This link pushes the knee up in a leg exercise machine. It runs from the knee pivot down to a carriage and also carries one side of the calf support.

Datum: knee pivot at the origin, x toward the carriage pivot, y toward the machine's middle, z up.

- Knee: turns on a bush with a 14 mm barrel, over a 7 mm sleeve centred on y = 0.
- Carriage: the same bush and sleeve at x = 375, centred on y = 33.5. A lug 20 mm wide stands outside it, its face at y = 30.
- Calf rail: 12 mm square, outer face at y = 4.5, with a 2 mm lug between rail and link. It pivots on an M6 screw at x = 48, z = 2.5 and rises 11.2 degrees.
- The rail's second screw has a 10 mm head, centred at x = 123.8, z = 17.5, which must rest on the link.
- Loads: 375 N along the link, either way. A strap lifts the rail with 75 N at x = 364.

Ten a year.

The screw head's lowest point is at z = 12.5, so a bar 25 mm deep meets it with its plain top edge. No bracket is needed to set the rail's angle. The bar is 5 mm thick, which leaves 1 mm on each side within the sleeve's length.

It must also step 33.5 mm inward. The rail is above the bar's top edge from about x = 130 on, so the joggle can come late. I put it at x = 305 to 335, which leaves a straight end for the carriage lug.

At the joggle the bar is 27 mm off the line between the pivots: 375 × 27 / 104 = 97 MPa. The strap's lift adds about 10 MPa there. Stainless 304 yields at about 205 MPa and welds readily to the rail's lug.

The blank is laser cut and bent twice. The two 14 mm bush seats are reamed after the lug is welded on, so that heat cannot spoil them. The rail's screw hole is 6.6 mm.

The part in build123d (millimetres):

```python
"""Near drive bar."""

from math import atan2, degrees, radians, tan
from build123d import *

SHANK = 375
CLEAR = {2: 2.4, 3: 3.4, 4: 4.5, 5: 5.5, 6: 6.6, 8: 8.2}
BAR_W, BAR_T, BAR_R = 25, 5, 7
NARROW_Y, THIGH_Y = 38, 77.5  # from the machine's middle to the middles of the bars at hip and carriage, and of the thigh bar at the knee
DRIVE_JOGGLE = (305, 335)
SIDE_GAP = 1
DRIVE_Y = THIGH_Y - BAR_T - SIDE_GAP
BUSH_SEAT = 14
RAIL_PIVOT = (48, 2.5)  # on the drive bar
PZ = (0, 0, 1)


def bends(corners, t):
    """The straights and bends of a strip whose middle line has these corners (a, b, inside radius).
    A straight is (start, end); a bend is (centre, start, angle, inside radius), to the left if the angle is positive."""
    points = [Vector(*c[:2]) for c in corners]
    straights, turns, start = [], [], points[0]
    for before, here, after, corner in zip(points, points[1:], points[2:], corners[1:]):
        come, go = (here - before).normalized(), (after - here).normalized()
        angle, radius = degrees(atan2(come.cross(go).Z, come.dot(go))), corner[2] + t / 2
        setback = radius * tan(radians(abs(angle)) / 2)
        entry = here - come * setback
        if turns and (entry - start).length < 1e-6:
            turns[-1] = (*turns[-1][:2], turns[-1][2] + angle, corner[2])
        else:
            straights.append((start, entry))
            turns.append((entry + come.rotate(Axis.Z, 90 if angle > 0 else -90) * radius, entry, angle, corner[2]))
        start = here + go * setback
    return [*straights, (start, points[-1])], turns


def strip(plane, corners, t):
    """The section of a bent strip."""
    straights, turns = bends(corners, t)
    across = [(q - p).normalized().rotate(Axis.Z, 90) * (t / 2) for p, q in straights]
    with BuildSketch(plane) as section:
        with BuildLine():
            for side in (-1, 1):
                for (p, q), n in zip(straights, across):
                    Line(p + n * side, q + n * side)
                for (centre, entry, angle, _), n in zip(turns, across):
                    ThreePointArc(*[centre + (entry + n * side - centre).rotate(Axis.Z, angle * k / 2) for k in range(3)])
            for end, n in ((straights[0][0], across[0]), (straights[-1][1], across[-1])):
                Line(end - n, end + n)
        make_face()
    return section.sketch


def bar_line(length, joggle, y0, y1):
    return [(-BAR_W / 2, y0), (joggle[0], y0, BAR_R), (joggle[1], y1, BAR_R), (length + BAR_W / 2, y1)]


DRIVE_BORES = [(0, 0, BUSH_SEAT), (SHANK, 0, BUSH_SEAT), (*RAIL_PIVOT, CLEAR[6])]


def drive_line(side):
    return bar_line(SHANK, DRIVE_JOGGLE, 0, side * (NARROW_Y - DRIVE_Y))


line = drive_line(-1)
length = SHANK
bores = DRIVE_BORES

with BuildPart() as link:
    extrude(strip(Plane.XY, line, BAR_T), BAR_W / 2, dir=PZ, both=True)
    with BuildSketch(Plane.XZ):
        with Locations((length / 2, 0)):
            SlotCenterToCenter(length, BAR_W)
        for x, z, d in bores:
            with Locations((x, z)):
                Circle(d / 2, mode=Mode.SUBTRACT)
    extrude(amount=2 * THIGH_Y, both=True, mode=Mode.INTERSECT)

result = link.part
```
